Hot cooked rice has to move along a trough of 47 mm radius to a round mouth, at 56 g/s and 30 rpm. Measure along the axis from the mouth plate's inner face. A fixed 10 mm pin stands on the axis up to 37 mm and guides the front end. The rear wall is at about 248 mm; its rubber lip, 35.4 mm inside, runs on the screw at 243 mm. The drive is a hexagon 22 mm across flats from 255 to 273 mm, with a 16 mm point and a rubber ring that grips. It gives 7 N m, 10.5 N m at its limit. To come off it, the screw slides 20 mm toward the mouth. Stirrer tines 6 mm thick dip to 23 mm above the axis and must be pushed on by the screw. It is washed by hand daily; 1,200 a year.

The flow sets the size. A 90 mm flight on a 36 mm root with 48 mm pitch sweeps 224 cm³ a turn, or 76 g/s at 0.68 kg per litre, so it may run three quarters full. The root leaves 5 mm under the tines, and the flight 2 mm to the trough.

Acetal is light, takes hot washing and runs on a steel pin without grease. Moulded, so thick a core would sink and the helix would need an unscrewing tool. I turn it from bar and chase the groove with a blade ground for the lead. Cut off flat, the flight would run out to a knife edge at both ends, about 10° sharp at the rim, which could cut the hand that washes it and chip into the rice. So each end is milled back by 23° of turn, to 3 mm thick, and the edges of the cut are bevelled by 1 mm and rubbed round.

The screw starts at 23 mm, so sliding 20 mm still clears the mouth plate. The pin's bore is 35 mm deep for that stroke.

At the rear, a broached hexagon 22.2 mm across flats sits behind a cone that finds the stub. Between the cones and the ring's groove about 7 mm of its length carries; at 10.5 N m the flats there bear about 13 MPa. The hub's end is tapered to enter the rubber lip. The rice's thrust keeps the screw on its drive.

The model, in build123d:

```python
"""Feed screw. Its axis is z, which points to the rear; z = 0 lies 295 mm behind the mouth plate's inner face.

SCREW_TIP, FLIGHT_END, NOSE_Y and FEED_PLATE_Y are places along the same axis in the machine, where that face lies at -97.
"""

from functools import cache
from math import radians, tan
from build123d import *

PLATE = 3.0
SCREW_D = 90
SCREW_ROOT = 36
SCREW_PITCH = 48
FLIGHT = 6
FLIGHT_TIP = 3  # each end of the flight is cut back to this thickness, as it would run out to a knife edge
SCREW_TIP, FLIGHT_END = -74, 143
SCREW_SLIDE = 20  # pulled so far forward, the screw is off its stub and lifts out with the hopper
NOSE_Y = -97
TIP_PIN_L = 40
TIP_BORE = 10.2
FEED_PLATE_Y = 198
HEX_AF = 22
HEX_END = -40
HEX_L = 18


def level(z):
    return Plane.XY.offset(z)


def rod(start, way, length, d):
    return Solid.make_cylinder(d / 2, length, Plane(start, z_dir=way))


def rounded_polygon(plane, corners, inset=0.0):
    """A polygon of (u, v) or (u, v, radius) corners, drawn in by inset."""
    with BuildSketch(plane) as outline:
        Polygon(*[c[:2] for c in corners], align=None)
        for c in (c for c in corners if len(c) > 2):
            fillet(outline.vertices().sort_by_distance((*c[:2], 0))[0], c[2])
        if inset:
            offset(amount=-inset, kind=Kind.INTERSECTION)
    return outline.sketch


def hexagon(plane, flats):
    with BuildSketch(plane) as section:
        RegularPolygon(flats / 2, 6, major_radius=False)
    return section.sketch


SCREW_START, SCREW_END, SCREW_HUB_END = SCREW_TIP - FEED_PLATE_Y, FLIGHT_END - FEED_PLATE_Y, HEX_END + HEX_L
SOCKET_AF, SOCKET_PILOT, SOCKET_ROOM, SCREW_PHASE = HEX_AF + 0.2, HEX_AF + 0.5, 3, 1  # the stub's point bears on the pilot hole's floor
SOCKET_CONE, HUB_POINT, TIP_CONE = (26.5, 5.5), (31, 4), 12.5  # lead-ins for the stub and its O-ring, the hopper's seal and the pin
TIP_DEPTH = NOSE_Y - PLATE + TIP_PIN_L - SCREW_TIP + SCREW_SLIDE + 1


def flight_tail():
    """What is milled off an end of the flight. z = 0 is the flight's end plane; from the cut at y = 0 the flight goes on toward +y and +z."""
    rim, high = SCREW_D / 2, FLIGHT_TIP + 2.5
    side = [(-20, -0.5), (1.5, -0.5), (0, 1), (0, FLIGHT_TIP - 1), (3.5, high), (-20, high)]
    with BuildPart() as tail:  # it bevels the edges of the cut by 1; they are then rubbed round
        extrude(rounded_polygon(Plane.YZ.offset(SCREW_ROOT / 2 - 2), side), amount=rim, dir=(1, 0, 0))
        extrude(rounded_polygon(level(-0.4), [(rim - 2, -1), (rim + 5, -1), (rim + 5, 6)]), amount=high + 0.3, dir=(0, 0, 1))
    return tail.part


@cache
def make_feed_screw():
    floor = SCREW_ROOT / 2 - 3  # the groove is drawn too deep, and the core then fills it up to the root
    with BuildSketch(Plane.XZ) as groove:
        with Locations((floor, 0)):
            Rectangle(SCREW_D / 2, SCREW_PITCH - FLIGHT, align=Align.MIN)
    with BuildPart() as turn:
        with BuildLine() as path:
            Helix(SCREW_PITCH, SCREW_PITCH, floor)
        sweep(groove.sketch, path.line, is_frenet=True)
    root, pilot, bore = SCREW_ROOT / 2, SOCKET_PILOT / 2, TIP_BORE / 2
    with BuildPart() as screw:
        add(rod((0, 0, SCREW_START), (0, 0, 1), SCREW_END - SCREW_START, SCREW_D))
        for k in range(-1, int((SCREW_END - SCREW_START) / SCREW_PITCH) + 1):
            with Locations((0, 0, SCREW_START + SCREW_PHASE + k * SCREW_PITCH)):
                add(turn.part, mode=Mode.SUBTRACT)
        # Where the flight is as thick as its tip, in front and behind, measured along the lead
        tail, first, last = flight_tail(), FLIGHT_TIP - SCREW_PHASE, SCREW_END - SCREW_START + FLIGHT - SCREW_PHASE - FLIGHT_TIP
        with Locations(Pos(0, 0, SCREW_START) * Rot(Z=360 * first / SCREW_PITCH), Pos(0, 0, SCREW_END) * Rot(Z=360 * last / SCREW_PITCH) * Rot(X=180)):
            add(tail, mode=Mode.SUBTRACT)
        # Core and hub in one
        add(turned((0, SCREW_START), (root, SCREW_START), (root, SCREW_HUB_END - HUB_POINT[1]), (HUB_POINT[0] / 2, SCREW_HUB_END), (0, SCREW_HUB_END)))
        add(turned((0, HEX_END), (pilot, HEX_END), (pilot, SCREW_HUB_END - SOCKET_CONE[1]), (SOCKET_CONE[0] / 2, SCREW_HUB_END), (0, SCREW_HUB_END)), mode=Mode.SUBTRACT)
        extrude(hexagon(level(SCREW_HUB_END), SOCKET_AF), amount=SOCKET_ROOM - HEX_L, mode=Mode.SUBTRACT)
        lead_in = (TIP_CONE / 2 - bore) / tan(radians(30))
        add(turned((0, SCREW_START), (TIP_CONE / 2, SCREW_START), (bore, SCREW_START + lead_in), (bore, SCREW_START + TIP_DEPTH), (0, SCREW_START + TIP_DEPTH)), mode=Mode.SUBTRACT)
    return screw.part


def turned(*profile):
    with BuildPart() as part:
        revolve(rounded_polygon(Plane.XZ, profile), Axis.Z)
    return part.part


result = make_feed_screw()
```
